This part closes the front of an air cylinder and guides its rod. The datum is the inner face of the retaining ring that holds it; distances run inward.

The housing's 42 mm H8 seat narrows by a 30 degree cone to 41.5 mm, between 4.44 and 4.87. A 3 mm air hole enters from the side between 5.25 and 8.25 and must stay open. At full stroke a pad on the piston, 18 to 26 mm across, strikes at 10.95 with up to 5 kN. Outward, the housing ends 5.75 mm beyond the datum, and the ring, squeezed for fitting, leaves a 30.2 mm opening.

The chromed rod is 15.96 mm and slides at up to 500 mm/s, with side loads guided elsewhere. Use a 16 × 22 × 4 U-cup on the rod and a 39 × 1.5 O-ring in the seat. Proof pressure 15 bar, -10 to 70 °C. Quantity: 50,000 a year.

Everything here is round about one axis, so it is turned from 6061-T6 bar. The guide bore, both seal grooves and the flange are cut in one chucking, which keeps the rod in line with the seat. Anodising gives the 16 mm H8 bore a hard surface, and the rod runs in it without a bush because side loads stay outside.

The 32 mm hub reaches back to the pad's stopping plane and leaves a gap of 4.75 mm beside the air hole. A 5 mm flange carries the O-ring on a 39.6 mm root, for 20 percent squeeze. Its tapered inner edge nests in the housing's cone with 0.2 mm to spare, so the ring can always enter its groove.

The rod seal sits ahead of the guide in a 22 mm groove, 4.5 mm wide, with its lips toward the pressure. The 28 mm nose leaves 3 mm of wall round it, passes through the squeezed ring, and ends 0.5 mm inside the housing.

The part in FreeCAD (millimetres):

```python
"""Collar. z = 0 is the hub's inner end, 10.95 mm inward of the retaining ring's inner face; z runs outward."""

import math
import FreeCAD as App
import Part
from FreeCAD import Vector

STROKE = 25  # +1/0
TRAVEL = STROKE + 0.5  # bumper to bumper: the middle of the stroke's tolerance
EDGE = 0.3  # broken edges
LEAD = 0.5  # lead-in chamfers
LEAD_ANGLE = 30  # of the tapers that seals pass
LEAD_SLOPE = math.tan(math.radians(LEAD_ANGLE))
SEAL_LEAD = 0.4  # a side, on the flange's tapered inner edge
SEAL_LEAD_L = SEAL_LEAD / LEAD_SLOPE
BODY_L = 39.5 + STROKE
BLEND_R = 0.5  # corners where hub and nose meet the flange
FLOOR_Z = 6.3  # floor of the housing's bore, from the housing's rear face
SEAT_D = 42  # for the collar
SEAT_PLAY = 0.08
RING_EDGE = 4  # DIN 472 asks for 3.8
GLAND_DEPTH = 1.2
GLAND_W = 2
BUMPER_T = 2
BUMPER_SEAT = 1
PISTON_L = 14
PISTON_AT = FLOOR_Z + BUMPER_T - BUMPER_SEAT
ROD_D = 16
RING_T = 1.75
RING_AT = BODY_L - RING_EDGE - RING_T  # against the groove's loaded wall
COLLAR_AT = PISTON_AT + PISTON_L - BUMPER_SEAT + BUMPER_T + TRAVEL
PLUG_D = SEAT_D - SEAT_PLAY
FLANGE_T = 5
HUB_D = 32  # leaves the front passage open
HUB_L = RING_AT - FLANGE_T - COLLAR_AT
NOSE_D = 28
COLLAR_L = BODY_L - 0.5 - COLLAR_AT
COLLAR_GLAND_Z = HUB_L + 1.7
GLAND_D = SEAT_D - 2 * GLAND_DEPTH
ROD_SEAL_OD = 22
ROD_SEAL_GROOVE_W = 4.5
ROD_SEAL_HEEL_Z = COLLAR_L - 1.5


def disc(d, z, length):
    """A round step or hole from z upward."""
    return Part.makeCylinder(d / 2, length, Vector(0, 0, z))


def taper(lower_d, upper_d, z, length):
    """A cone or conical hole from z upward."""
    return Part.makeCone(lower_d / 2, upper_d / 2, length, Vector(0, 0, z))


def groove(inner_d, outer_d, z, width):
    """A groove round the axis, from z upward."""
    return disc(outer_d, z, width).cut(disc(inner_d, z, width))


def rims(part, *places):
    """The circular edges round the axis at the given (diameter, z)."""
    return [e for e in part.Edges if isinstance(e.Curve, Part.Circle)
            and any(abs(2 * e.Curve.Radius - d) < 1e-3 and (e.Curve.Center - Vector(0, 0, z)).Length < 1e-3
                    for d, z in places)]


collar = disc(HUB_D, 0, HUB_L).multiFuse([
    taper(PLUG_D - 2 * SEAL_LEAD, PLUG_D, HUB_L, SEAL_LEAD_L),
    disc(PLUG_D, HUB_L + SEAL_LEAD_L, FLANGE_T - SEAL_LEAD_L),
    disc(NOSE_D, HUB_L + FLANGE_T, COLLAR_L - HUB_L - FLANGE_T),
]).removeSplitter()
collar = collar.cut(disc(ROD_D, 0, COLLAR_L)).removeSplitter()
collar = collar.makeChamfer(LEAD, rims(collar, (HUB_D, 0), (NOSE_D, COLLAR_L), (ROD_D, 0)))
collar = collar.makeChamfer(EDGE, rims(collar, (ROD_D, COLLAR_L)))
collar = collar.makeFillet(BLEND_R, rims(collar, (HUB_D, HUB_L), (NOSE_D, HUB_L + FLANGE_T)))
collar = collar.cut(disc(ROD_SEAL_OD, ROD_SEAL_HEEL_Z - ROD_SEAL_GROOVE_W, ROD_SEAL_GROOVE_W))
collar = collar.cut(groove(GLAND_D, SEAT_D, COLLAR_GLAND_Z, GLAND_W))

result = collar
Part.show(result)
```
